- Removable bolt ring for the fixed rear port of a rotary feedthrough. It also carries one bearing of the hand-turned sleeve and serves as that sleeve's brake drum.
- Datum: port face, z = 0, depth running forwards.
- Port: CF63, gasket 82.5 mm across, 8 M8 bolts on 92.2 mm.
- Fixed 316L nose inside: 82.44 mm across as far as z = 20, M85 x 1.5 from 21.3 to 32.5, shoulder at 35.5. The nose has the knife edge.
- Bearing, 101.6 mm bore, at z = 20.5 to 26.85. A 220 N spring, 108 x 102.2 mm, fills the 3 mm behind it.
- Brake collar: bore 112.2 mm open, z = 2.4 to 13.4. It must not slip off backwards.
- A 16 mm long M6 screw at z = 7.9, midway between two bolts, enters the nose to a radius of 38.7 mm.
- Holds 42 Nm; baked at 250 °C in air; taken off for service.
- 150 a year.

Three jobs stack along one turned ring of 304L.

At the port face, the 82.5 mm bore pilots on the nose and centres the gasket. The M8 holes stop at 16 mm, ahead of the internal thread, which starts at 22.5 mm. That leaves 10 mm of thread engaged. Thread and pilot are silvered, because stainless on stainless galls.

The brake drum is 112 mm across. A lip 114 mm wide and 2 mm thick keeps the collar on it. The M6 lock screw ends 1.3 mm below the drum's surface, so the collar passes over it. If 42 Nm tries to unscrew the ring, the screw's 3.9 mm point sees about 1 kN, or 85 MPa in shear.

Forward of 17.5 mm the ring narrows to a 101.5 mm sleeve. The step is the spring's seat, and the 0.1 mm of play lets the bearing ring slide. Two 5 mm holes in the port face take a pin spanner.

CAD program (CadQuery, mm):

```python
"""Rear flange."""

import math

import cadquery as cq

LENGTH = 150.7  # of the whole feedthrough, from front face to port face
EDGE, BREAK = 0.5, 0.3  # chamfers on outer edges, and at seats and holes
AIR_FLOAT = 0.1  # play inside the hand-turned sleeve's bearing, whose seat outgrows it in a bake
AIR_ID = 101.6
CF63_RECESS = 82.5
CF63_PCD = 92.2
CF63_BOLTS = 8
CF63_THREAD = 8
LEAK_R = 1  # half-round leak-test grooves
NOSE_THREAD = 85
NOSE_L = 35.5
NOSE_RELIEF_W = 3
REAR_FLANGE_D, REAR_FLANGE_T, REAR_LIP, DRUM_D = 114, 17.5, 2, 112  # the lip keeps the brake collar on its drum
REAR_PILOT_L, REAR_RELIEF_D = 19.5, 85.4
REAR_TAP = 16  # full thread for M8 x 30 bolts
SPANNER_PCD, SPANNER_HOLES, SPANNER_HOLE, SPANNER_DEPTH = 102, 2, 5, 6
BRAKE_ANGLE = 45
BRAKE_W = 11
BRAKE_END_PLAY = 0.4
LOCK_D = 6
X_BRAKE = LENGTH - REAR_LIP - BRAKE_END_PLAY - BRAKE_W / 2
AIR_SEAT_D = AIR_ID - AIR_FLOAT
REAR_THREAD_END = REAR_PILOT_L + NOSE_RELIEF_W


def section(*corners):
    """Half section of a turned piece, from (diameter, z) corners."""
    return cq.Workplane("XZ").polyline([(d / 2, z) for d, z in corners]).close()


def radial(angle, radius, z):
    """A workplane on a piece's round side, with its normal pointing outward."""
    x, y = math.cos(math.radians(angle)), math.sin(math.radians(angle))
    return cq.Workplane(cq.Plane(origin=(radius * x, radius * y, z), xDir=(0, 0, -1), normal=(x, y, 0)))


flange = section(
    (CF63_RECESS, 0),
    (REAR_FLANGE_D - 2 * EDGE, 0), (REAR_FLANGE_D, EDGE),
    (REAR_FLANGE_D, REAR_LIP), (DRUM_D, REAR_LIP),
    (DRUM_D, REAR_FLANGE_T - EDGE), (DRUM_D - 2 * EDGE, REAR_FLANGE_T),
    (AIR_SEAT_D, REAR_FLANGE_T),
    (AIR_SEAT_D, NOSE_L - EDGE), (AIR_SEAT_D - 2 * EDGE, NOSE_L),
    (NOSE_THREAD, NOSE_L), (NOSE_THREAD, REAR_THREAD_END),
    (REAR_RELIEF_D, REAR_THREAD_END), (REAR_RELIEF_D, REAR_PILOT_L),
    (CF63_RECESS + 2 * BREAK, REAR_PILOT_L), (CF63_RECESS, REAR_PILOT_L - BREAK),
).revolve(360, (0, 0, 0), (0, 1, 0))

flange = flange.cut(
    cq.Workplane("XY")
    .polarArray(CF63_PCD / 2, 180 / CF63_BOLTS, 360, CF63_BOLTS)
    .circle(CF63_THREAD / 2)
    .extrude(REAR_TAP)
)
flange = flange.cut(
    cq.Workplane("XY")
    .polarArray(SPANNER_PCD / 2, 0, 360, SPANNER_HOLES)
    .circle(SPANNER_HOLE / 2)
    .extrude(SPANNER_DEPTH)
)
flange = (
    flange.copyWorkplane(radial(-BRAKE_ANGLE, DRUM_D / 2, LENGTH - X_BRAKE))
    .pushPoints([(0, 0)])
    .cskHole(LOCK_D, LOCK_D + 2 * BREAK, 90, DRUM_D / 2)
)
# leak-test grooves
flange = flange.cut(cq.Workplane("XZ").circle(LEAK_R).extrude(REAR_FLANGE_D, both=True))

result = flange
```
